How do you pin a syringe's plunger to a shaft? This part and a matching cap, 2.5 mm thick, lie face to face and do it together in a toy excavator.

Zero is the 2 mm shaft. The plunger comes from one side. Its thumb disc, 12.5 in diameter and 1.6 thick, is centred 9 from the shaft. Before the disc the plunger is a cross of two ribs, each 0.7 thick and 6 wide. One rib lies between your part and the cap; the other stands at right angles and passes through both.

A 2.3 × 6 self-tapping screw, 5 from the shaft, comes through the cap into your part. The plunger pushes and pulls with up to 7.2 N, which the screw should not have to carry. The plunger must not rattle. We need 40,000 a year.

The thumb disc can carry the force, so I let it stand in a cross slot, 1.8 × 12.7 mm. Push and pull then go straight into the wood, and the screw only holds the halves together.

The plate is 2.5 mm plywood, laser-cut to a T. Its head is 17 wide, with 2.15 mm beside the slot, and a neck 7.5 wide leads to the 2.2 mm shaft hole. An open slit of 1.6 mm lets the upright rib through.

The flat rib would hold the halves apart. So the laser first engraves a bed 6.6 wide and 0.3 deep in the inner face. With the same bed in the cap, 0.6 mm is left for a 0.7 mm rib: the screw draws the faces together and pinches it, which stops the rattle. The screw bites in a 1.8 mm hole through the full thickness, and its last 1 mm stands out behind.

The part in build123d (millimetres):

```python
"""Clamp plate."""

from build123d import *

PLY = 2.5
TAB_PLAY = 0.2
SLIT_W = 1.6
PIVOT_D = 2.2
PILOT_D = 1.8
FLANGE_T = THUMB_T = 1.6
CYLINDER = dict(ml=3, ticks=30, long_every=5, bore=9, outside=10.4, length=68, flange=(12, 14, 21),
                piston=6, lips=2, rod=80.5, rib=0.7, neck=(18, 6), thumb=12.5)
CLAMP_DISC_AT, CLAMP_SCREW_AT = 9, 5  # behind the eye
CLAMP_HEAD_W, CLAMP_HEAD_LEN, CLAMP_NECK_W, CLAMP_END, CLAMP_R = 17, 8.5, 7.5, 4, 2
RIB_BED_W, RIB_BED_DEPTH = CYLINDER["neck"][1] + 0.6, 0.3
screw_hole = PILOT_D

with BuildPart() as plate:
    with BuildSketch() as outline:
        with Locations((-CLAMP_DISC_AT, 0)):
            RectangleRounded(CLAMP_HEAD_LEN, CLAMP_HEAD_W, CLAMP_R)
            Rectangle(CLAMP_DISC_AT + CLAMP_END, CLAMP_NECK_W, align=(Align.MIN, Align.CENTER))
        fillet(outline.vertices().group_by(Axis.X)[-1], CLAMP_R)
        with Locations((-CLAMP_DISC_AT, 0)):
            Rectangle(THUMB_T + TAB_PLAY, CYLINDER["thumb"] + TAB_PLAY, mode=Mode.SUBTRACT)
            Rectangle(CLAMP_HEAD_LEN, SLIT_W, align=(Align.MAX, Align.CENTER), mode=Mode.SUBTRACT)
        with Locations((-CLAMP_SCREW_AT, 0)):
            Circle(screw_hole / 2, mode=Mode.SUBTRACT)
        Circle(PIVOT_D / 2, mode=Mode.SUBTRACT)
    extrude(amount=PLY)
    with BuildSketch(Plane.XY.offset(PLY)):
        with Locations((-CLAMP_DISC_AT, 0)):
            Rectangle(CLAMP_HEAD_LEN, RIB_BED_W, align=(Align.MAX, Align.CENTER))
    extrude(amount=-RIB_BED_DEPTH, mode=Mode.SUBTRACT)

result = plate.part
```
